Coils of enamelled wire are wound round the nine teeth of a small motor's core, and at each end of the core one of these keeps the wire off the steel's edges; that makes 3,000 a year. The core is 78 mm outside and 45 mm in the bore, with parallel teeth 7 mm wide between slots that reach from 24 to 33 mm radius and open inward through 2.5 mm mouths. Slot liners 0.25 mm thick stand 2 mm out of each end, the end turns cover radii from 23.7 to 35 mm, and the winding is fed from a 650 V link, may reach 140 °C and is finally potted in epoxy.

Wire pulled tight over a tooth would have its enamel cut by the corner of the steel, so each end of the core gets a sheet with the same teeth and slots. Aramid board insulates, stands 140 °C with a margin and can be cut on a steel-rule die, which is cheap for 3,000 flat pieces.

It is 2 mm thick, so its outer face is flush with the ends of the slot liners. Together they line the wire's way out of a slot and over the tooth without a gap.

The ring reaches from the core's 45 mm bore to a diameter of 74 mm and so covers more than the end turns: 1.2 mm more on the inside and 2 mm on the outside. With the thickness added, the creepage path over these two edges to the core's end face is at least 1.2 + 2 = 3.2 mm, even before the epoxy fills the space. Behind the slots a rim about 4 mm wide holds the nine teeth together.

The model, in FreeCAD:

```python
"""End insulator."""

import math
import FreeCAD as App
import Part
from FreeCAD import Vector

CORE_D = 78
CORE_BORE = 45
SLOTS = 9
SLOT_R = (24, 33.5)
TOOTH_W = 7
SLOT_MOUTH = 2.5
SLOT_PAPER, END_INSULATOR = 0.25, 2  # aramid, class H
Z = Vector(0, 0, 1)


def polar(radius, degrees):
    return radius * math.cos(math.radians(degrees)), radius * math.sin(math.radians(degrees))


def slot_section(high):
    """The room between two parallel-sided teeth."""
    inner, outer = SLOT_R
    near, far = (polar(r, 180 / SLOTS - math.degrees(math.asin(TOOTH_W / 2 / r))) for r in (inner + 0.5, outer))
    points = [(inner, -near[1]), (far[0], -far[1]), (far[0], far[1]), (inner, near[1])]
    wire = Part.makePolygon([Vector(x, y, 0) for x, y in points + points[:1]])
    room = Part.Face(wire).extrude(Z * high)
    for x, radius in ((inner, 0.8), (far[0], 1.5)):
        # upright edges have their centres at half height
        corners = [e for e in room.Edges
                   if abs(e.CenterOfMass.z - high / 2) < 1e-4 and abs(e.CenterOfMass.x - x) < 1e-4]
        room = room.makeFillet(radius, corners)
    return room


def slot_mouth(high):
    start = CORE_BORE / 2 - 1
    return Part.makeBox(SLOT_R[0] + SLOT_PAPER - start, SLOT_MOUTH, high, Vector(start, -SLOT_MOUTH / 2, 0))


outside = CORE_D - 4
high = END_INSULATOR

ring = Part.makeCylinder(outside / 2, high).cut(Part.makeCylinder(CORE_BORE / 2, high))
opening = slot_section(high).fuse(slot_mouth(high)).removeSplitter()
ring = ring.cut([opening.rotated(Vector(0, 0, 0), Z, 360 * k / SLOTS) for k in range(SLOTS)])

result = ring.removeSplitter()
Part.show(result)
```
